This block ties one folding rotor arm to the drone's frame; we need 6,000 a year. Datum: the body's axis, and the lower plate's top face as height 0.

It stands between that plate, which ends at radius 184, and another, which ends at radius 182, with its underside at 44. The body's lower shell passes beneath; from radius 214 out it is open up to height 8, from 14 right of the arm to 29.5 left, looking outward. M4 screws enter from below at radii 135 and 175, 23 either side, and from above at 135 and 170, 9 either side.

The arm's axis passes radius 235 at height 25, rising 6 degrees. Its 6 mm hinge pin leans 40 degrees across the arm (left end up, looking outward), 27 below that axis measured square to the pin. The arm's hinge is 19.18 wide, centred 10 down the pin from its nearest point to the axis, with 0.02 play. An M5 stop bolt sits 13.5 above the arm's axis, an 18 mm cable grip 2.5 below it. A 7 mm wide latch turns on a 3 mm pin at radius 207.5, height 48.7; its 6 mm spring stands at radius 190.

Thrust is 88 N upward, 412 out; prove it at double. Folded 90 degrees, the arm's heel lands 7.5 above the pin, 6 to 11 inboard, under 50 N at the arm's end.

The thrust arrives as a push on the stop bolt, 88 N x 412 x cos 40 / 37.3 = 745 N, and an opposite pull at the hinge. Both must reach the two plates. A hollow channel with 3.5 mm walls does that, closed at its outer end by a bulkhead. At 6,000 a year I die-cast it in A380, with a slide for the hinge side.

An apron below the bulkhead carries two 4 mm lugs. The pull turns a corner where apron meets channel, so I round it by 6 mm inside and 12 mm beneath. A ledge bridges both lugs, so that the folded arm's heel loads them together.

Casting can't hold 0.02 mm of play. The lug faces carry stock and are milled to a gap of 19.2 mm, and the pin holes are reamed in line. The feet are pads 6 mm thick, to give the M4 threads depth. Two ears on top hold the latch's pin, and a small peg centres its spring.

The part in build123d (millimetres):

```python
"""Root block. x is the radius; z is measured from the ground, so the brief's height 0 is z = 392."""

from math import radians, tan
from build123d import *

FOLD_R, ARM_Z = 235, 417  # where an arm's axis crosses its folding joint
DIHEDRAL = 6
SHUT_OFF = 3.5  # lean of the channel's open inner end, where cavity and core meet
PLATE_T = 2
LOWER_PLATE_Z, TOP_PLATE_Z = 390, 436
DECK_LOW = LOWER_PLATE_Z + PLATE_T
BLOCK_X, BLOCK_HALF, BLOCK_WALL, BLOCK_DRAFT, BLOCK_PAD = 124, 16, 3.5, 1.5, 6
FOOT_SCREWS = [(x, y) for x in (135, 175) for y in (-23, 23)]
WEB_SCREWS = [(x, y) for x in (135, 170) for y in (-9, 9)]
FOLD_SKEW = 40
PIN_D, PIN_Y, PIN_Z, KNUCKLE_R = 6, -10, -27, 7.5  # the pin's place is measured along and square to the pin
KEEL_HALF = 8
LUG_T = 4
DRAG_T = 1.5
DRAG_BOND, FORK_PLAY = 0.09, 0.02  # the arm's hinge is 16 wide, plus a friction washer of 1.5 and 0.09 of glue on either side; a gauge sets the whole within 0.01
LUG_IN = KEEL_HALF + DRAG_BOND + DRAG_T + FORK_PLAY / 2
LUG_OUT = LUG_IN + LUG_T
BULKHEAD_X, BULKHEAD_BACK, LEDGE_X = -14, 216.8, -8  # the heel of a folded arm stops on the ledge
LEDGE_T, LEDGE_R = 5.5, 2  # the ledge bridges both lugs
APRON_NOTCH, APRON_TIP, APRON_TOP = (-11.5, 391), (3.7, 371.5), 414  # the apron carries the lugs; its notch clears the lower shell
CHEEK_R, COVE_R, COVE_LOW = 6, 12, 382  # the lugs' pull passes from the apron into the cheeks through these rounds
STOP_Z = 13.5
STOP_BOSS_X = -8.5
STOP_D = 5
HARNESS_Z = -2.5
HARNESS_HOLE = 18
LATCH_X = 207.5
LATCH_Z = 440.7
LATCH_PIN_D = 3
SPRING_X = 190


def slope(angle):
    return tan(radians(angle))


def rod(d, a, b, draft=0):
    """A round bar from a to b, d across at a, that narrows by its draft."""
    a, b = Vector(a), Vector(b)
    length, plane = (b - a).length, Plane(a, z_dir=b - a)
    return Solid.make_cone(d / 2, d / 2 - length * slope(draft), length, plane) if draft else Solid.make_cylinder(d / 2, length, plane)


def post(d, z0, z1, at=(0, 0), draft=0):
    x, y = tuple(at)[:2]
    return rod(d, (x, y, z0), (x, y, z1), draft)


def outline(points, plane=Plane.XY):
    """A face through (u, v) corners; a third number rounds that corner."""
    face = Face(Wire.make_polygon([(p[0], p[1], 0) for p in points]))
    for p in points:
        if len(p) > 2 and p[2] > 0:
            face = face.fillet_2d(p[2], [face.vertices().sort_by_distance((p[0], p[1], 0))[0]])
    return plane * (face if face.normal_at().Z > 0 else -face)


def block(x0, x1, y0, y1, z0, z1, r=0, draft=0):
    """A block of that plan at z0 that narrows toward z1 by its draft."""
    def ring(z, e):
        corners = [(x0 + e, y0 + e), (x1 - e, y0 + e), (x1 - e, y1 - e), (x0 + e, y1 - e)]
        return outline([(*c, max(r - e, 0.2) if r else 0) for c in corners], Plane.XY.offset(z))
    if not draft:
        return Solid.extrude(ring(z0, 0), (0, 0, z1 - z0))
    return Solid.make_loft([ring(z0, 0).outer_wire(), ring(z1, abs(z1 - z0) * slope(draft)).outer_wire()], ruled=True)


def across(face, half):
    return Solid.extrude(Pos(0, -half, 0) * face, (0, 2 * half, 0))


def cut(*tools):
    add(list(tools), mode=Mode.SUBTRACT)


def round_end(body, end, r):
    """The body with the rim of its lowest (0) or highest (-1) face rounded."""
    return body.fillet(r, body.faces().sort_by(Axis.Z)[end].outer_wire().edges())


ARM = Pos(FOLD_R, 0, ARM_Z) * Rot(0, -DIHEDRAL, 0)
KNUCKLE = Rot(FOLD_SKEW, 0, 0) * Pos(0, PIN_Y, PIN_Z)  # in the arm; y runs along the fold pin


def channel(half, top):
    """The root block's section, run along the arm: its cheeks lean outward."""
    low = 375
    flare = (top - low) * slope(BLOCK_DRAFT)
    return Solid.extrude(outline([(-half - flare, low), (half + flare, low), (half, top, 2), (-half, top, 2)], Plane.YZ.offset(100)), (160, 0, 0))


def knuckle_leaf(side, plan):
    """A lug or the ledge, from its side view and its plan."""
    return across(outline(side, Plane.XZ), 20) & Solid.extrude(outline(plan, Plane.XY.offset(-30)), (0, 0, 60))


def past_bulkhead():
    return ARM * block(BULKHEAD_X, 150, -150, 150, -150, 150)


def block_hollow():
    """The room inside the root block; its cheeks round into the bulkhead."""
    low, top, lean = 370, TOP_PLATE_Z - BLOCK_WALL, slope(BLOCK_DRAFT)
    half, flare = BLOCK_HALF - BLOCK_WALL + (top - low) * lean, (DECK_LOW - low) * lean
    return round_end(block(90, BULKHEAD_BACK + flare, -half, half, low, top, CHEEK_R + flare, BLOCK_DRAFT), -1, 2)


cast = False

knuckle, r = ARM * KNUCKLE, KNUCKLE_R
half = BLOCK_HALF + (TOP_PLATE_Z - DECK_LOW) * slope(BLOCK_DRAFT)
apron = [(-half, DECK_LOW), (*APRON_NOTCH, CHEEK_R), APRON_TIP, (half - 0.5, COVE_LOW), (28.5, DECK_LOW), (28.2, DECK_LOW + 6), (15, APRON_TOP), (-15, APRON_TOP)]
back = [(BULKHEAD_BACK + 2, 371), (240, 371), (240, APRON_TOP), (BULKHEAD_BACK + 1, APRON_TOP), (BULKHEAD_BACK, DECK_LOW)]
gusset = [*apron[:4], (half, DECK_LOW)]
cove = [(200, DECK_LOW + 1), (200, DECK_LOW), (*back[-1], COVE_R), *back[:2], (240, DECK_LOW + 1)]
foot, tip = BULKHEAD_X - 1, LEDGE_X - 0.2
lug = [(foot, -r), (r, -r, r - 0.1), (r, r - 0.6, r - 0.8), (foot, r + 1.8)]
ledge = [(foot, r - 3), (BULKHEAD_X - 0.2, r - 3), (BULKHEAD_X, r, LEDGE_R), (tip, r), (tip, r + LEDGE_T), (foot, r + LEDGE_T + 0.8)]
leaf = lambda end, y0, y1: [(foot, y0), (end, y0), (end, y1), (foot, y1 + (end - foot) * slope(5))]  # the slide draws level, so one side leans
with BuildPart() as root:
    add(across(outline([(BLOCK_X, DECK_LOW), (240, DECK_LOW), (240, TOP_PLATE_Z), (BLOCK_X + (TOP_PLATE_Z - DECK_LOW) * slope(SHUT_OFF), TOP_PLATE_Z)], Plane.XZ), 30) & channel(BLOCK_HALF, TOP_PLATE_Z))
    add([block(x - 5.5, x + 5.5, -28.5, 28.5, DECK_LOW, DECK_LOW + BLOCK_PAD, 1.5, 1) for x in sorted({x for x, _ in FOOT_SCREWS})])
    add([Solid.extrude(outline(front, Plane.YZ.offset(200)), (40, 0, 0)) & across(outline(side, Plane.XZ), 30) for front, side in ((apron, back), (gusset, cove))])
    cut(block_hollow(), past_bulkhead())
    add([post(9, TOP_PLATE_Z - BLOCK_PAD, TOP_PLATE_Z - 2, at, -6) for at in WEB_SCREWS])
    add([block(LATCH_X - 5.5, LATCH_X + 5.5, y - 2, y + 2, TOP_PLATE_Z - 1, LATCH_Z + 4.5, 1.5, 2) for y in (-5.7, 5.7)])  # ears for the latch
    add(post(4.2, TOP_PLATE_Z - 1, TOP_PLATE_Z + 2.5, (SPRING_X, 0), 5))
    add([knuckle * knuckle_leaf(lug, leaf(r + 1, y - 0.4, y + LUG_T + 0.2)) for y in (-LUG_OUT, LUG_IN)])
    add(knuckle * knuckle_leaf(ledge, leaf(tip, 0.3 - LUG_OUT, LUG_OUT - 0.3)))
    add(ARM * rod(11.6, (foot, 0, STOP_Z), (STOP_BOSS_X, 0, STOP_Z), 7.5))
    if not cast:
        cut(*[post(4, DECK_LOW - 1, DECK_LOW + BLOCK_PAD + 1, at) for at in FOOT_SCREWS])
        cut(*[post(4, TOP_PLATE_Z - BLOCK_PAD - 1, TOP_PLATE_Z + 1, at) for at in WEB_SCREWS])
        cut(*[knuckle * block(LEDGE_X, r + 1, s * y0, s * y1, -r - 2, r + 2) for s in (-1, 1) for y0, y1 in ((LUG_IN - 2, LUG_IN), (LUG_OUT, LUG_OUT + 2))])
        cut(knuckle * rod(PIN_D, (0, -20, 0), (0, 20, 0)), rod(LATCH_PIN_D - 0.03, (LATCH_X, -9, LATCH_Z), (LATCH_X, 9, LATCH_Z)))
        cut(*[ARM * rod(d, (BULKHEAD_X - 8, 0, z), (0, 0, z)) for d, z in ((STOP_D, STOP_Z), (HARNESS_HOLE, HARNESS_Z))])

result = root.part
```
